Tools are bolted to this part at the end of a robot arm, and it closes the electronics housing behind it. Take the housing's end face as z = 0, with z toward the tool.

- Tool face at z = 10, to ISO 9409-1-50-4-M6: 63 mm pilot, 31.5 mm H7 recess, four M6 threads on the diagonals and a 6 mm H7 dowel hole at 90°, all on a 50 mm circle. Tool screws enter up to 9 mm.
- Housing: 88 mm outside, 70 mm bore. Its eight 3.4 mm through holes lie on a 76 mm circle, 15° either side of each diagonal.
- Those holes lead to M3 threads, 6.6 mm deep, that start at z = −36.5. Screws are 45 mm long.
- Socket threads break into the housing's bore from z = −6 backwards.
- Loads: 6 kg of tool and goods; up to 70 N m in bending or torsion.
- Splashes must not pass through.

Needed: 500 a year.

The tool pattern is fixed by the standard, so the free choices lie behind it. All diameters are turned in 6061-T6, the holes are milled and the piece is anodised.

A 69.94 mm spigot centres the plate in the housing. It reaches back 4.5 mm, which leaves 1.5 mm to the socket threads. With the 10 mm in front, that makes 14.5 mm of metal at the M6 holes. Their threads are 9.5 mm deep and their drilled holes 12.5 mm. The drill's point, which the model leaves out, goes 1.5 mm further, so 0.5 mm stays closed and no water gets in there. Flange sealant over the whole back of the rim, round the screw holes too, keeps it out of the joint with the housing.

The M3 heads sink 3.2 mm into the 6 mm rim and lie just below its face. From there a 45 mm screw engages 5.7 mm of thread. Torsion of 70 N m at a 38 mm radius is 1.84 kN, or 230 N of friction for each screw to provide. The outer rim is bevelled by 2 mm.

The model, in build123d:

```python
"""Flange plate. z runs toward the tool, and the housing's end face lies at z = 47 (BODY_TO), not at 0."""

from typing import NamedTuple
from build123d import *

WRIST = 121
J6_SEAM = 64
PITCH = {2: 0.4, 2.5: 0.45, 3: 0.5, 4: 0.7, 5: 0.8, 6: 1, 8: 1.25}
CLEARANCE = {2: 2.4, 2.5: 2.9, 3: 3.4, 4: 4.5, 5: 5.5, 6: 6.6, 8: 9}
LEAD_IN = 0.4
SLIP = 0.06
REAMER_RUN_OUT = 0.6
FLANGE_D, FLANGE_BORE, FLANGE_FACE = 88, 70, WRIST - J6_SEAM
PLATE_FROM, BODY_TO, PLATE_TO, PLATE_BEVEL, FLANGE_PCD, FLANGE_SCREW_SEAT = 42.5, 47, 53, 2, 76, 49.8
FLANGE_SCREW_ANGLES = tuple(45 + 90 * k + side for k in range(4) for side in (-15, 15))
ISO_PCD, ISO_PILOT, ISO_RECESS, ISO_RECESS_DEPTH, ISO_DOWEL = 50, 63, 31.5, 6, 6  # ISO 9409-1-50-4-M6


class Holes(NamedTuple):
    """Like holes. Each place lies on the face, with z out of the metal. kind: drill, flat, ream or tap."""

    places: list
    d: float
    depth: float
    kind: str = "drill"
    above: float = 0  # how far over the place the tool meets metal
    fine: float = 0  # the pitch, if it isn't the coarse one

    @property
    def pitch(self):
        return self.fine or PITCH[self.d]


class Steps(NamedTuple):
    """A turned piece from z = start: (diameter, up to z) outside and inside."""

    start: float
    outside: list
    inside: list


FLIP = Rot(X=180)


def around(pcd, angles, z=0, down=False):
    return [Rot(Z=a) * Pos(pcd / 2, 0, z) * (FLIP if down else Location()) for a in angles]


def spaced(count, first=0):
    return [first + 360 * k / count for k in range(count)]


DIAGONALS = spaced(4, 45)


def tap_drill_depth(holes):
    return holes.depth + 3 * holes.pitch


def drill(patterns):
    for h in patterns:
        cuts = [(h.d, h.depth)]
        if h.kind == "tap":
            cuts.append((h.d - h.pitch, tap_drill_depth(h)))
        if h.kind == "ream":
            cuts.append((h.d - 0.2, h.depth + REAMER_RUN_OUT))
        for d, depth in cuts:
            with Locations(*[place * Pos(Z=(h.above - depth) / 2) for place in h.places]):
                Cylinder(d / 2, depth + h.above, mode=Mode.SUBTRACT)


def flank(start, steps, way, edge=LEAD_IN):
    """(radius, z) along the steps, with a chamfer on each proud corner. way: 1 outside, -1 inside."""
    points, z0 = [], start
    for k, (d, z1) in enumerate(steps):
        r = d / 2
        rises = [way * (r - steps[n][0] / 2) if 0 <= n < len(steps) else 1 for n in (k - 1, k + 1)]
        low, high = [min(edge, rise / 2) if d else 0 for rise in rises]
        points += [(r - way * low, z0), (r, z0 + low)] if low > 0 else [(r, z0)]
        points += [(r, z1 - high), (r - way * high, z1)] if high > 0 else [(r, z1)]
        z0 = z1
    return points


def spin(points, mode=Mode.ADD):
    with BuildSketch(Plane.XZ) as half:
        Polygon(*points, align=None)
    revolve(half.sketch, Axis.Z, mode=mode)


def turn(steps, edge=LEAD_IN):
    spin(flank(steps.start, steps.outside, 1, edge) + flank(steps.start, steps.inside, -1, edge)[::-1])


def flange_plate_steps():
    return Steps(PLATE_FROM, [(FLANGE_BORE - SLIP, BODY_TO), (FLANGE_D, PLATE_TO), (ISO_PILOT, FLANGE_FACE)],
                 [(0, FLANGE_FACE - ISO_RECESS_DEPTH), (ISO_RECESS, FLANGE_FACE)])


def flange_plate_holes():
    screws = around(FLANGE_PCD, FLANGE_SCREW_ANGLES, PLATE_TO)
    return [Holes(screws, CLEARANCE[3], PLATE_TO - BODY_TO), Holes(screws, 6, PLATE_TO - FLANGE_SCREW_SEAT, "flat"),
            Holes(around(ISO_PCD, DIAGONALS, FLANGE_FACE), 6, 9.5, "tap"), Holes(around(ISO_PCD, [90], FLANGE_FACE), ISO_DOWEL, 6, "ream")]


r = FLANGE_D / 2
with BuildPart() as plate:
    turn(flange_plate_steps())
    spin([(r + 1, PLATE_TO - PLATE_BEVEL - 1), (r + 1, PLATE_TO + 1), (r - PLATE_BEVEL - 1, PLATE_TO + 1)], Mode.SUBTRACT)
    drill(flange_plate_holes())

result = plate.part
```
